- The rim of a round cooking net that lies loose in the mouth of a charcoal grill.
- Seat (datum: the grill's axis): a ledge, flat from radius 121.4 to 123.4 mm, with a rounded inner edge. A collar of radius 124.6 mm surrounds it and rises 8.5 mm.
- Woven mesh: a disc 246 mm across, 20 wires each way, 1.3 mm steel. All its ends lie in one plane on top of this part and must be held there.
- Load: 20 N of food, passed from the wire ends to the ledge.
- It must drop in and lift out with tongs, hot or cold, at a rise of up to about 400 K.
- Food, fat, flame and scrubbing.
- 20,000 a year.

Forty wires have to end on something that sits on a ledge only 2 mm wide. A ring of 3 mm round wire does both. Its centreline is at radius 121.5 mm, so when centred it bears on the flat of the ledge, and the mesh ends cross its crown and stop at or just inside its outer edge.

The outside is 246 mm, which leaves 1.6 mm all round in the collar. A 400 K rise adds about 1.2 mm to the diameter, so the hoop stays loose when hot.

It is mild steel S235, rolled from wire and butt welded, with the weld dressed flush so that it lies flat. Low-carbon steel also takes the resistance welds at the wire ends. Chrome goes on after the mesh is welded, because welding would burn through plating.

CAD program (CadQuery, mm):

```python
"""Mesh hoop."""

import cadquery as cq

HOOP_R, HOOP_D = 121.5, 3

# its butt weld is dressed flush
result = (
    cq.Workplane("XZ")
    .center(HOOP_R, 0)
    .circle(HOOP_D / 2)
    .revolve(360, (-HOOP_R, 0, 0), (-HOOP_R, 1, 0))
)
```
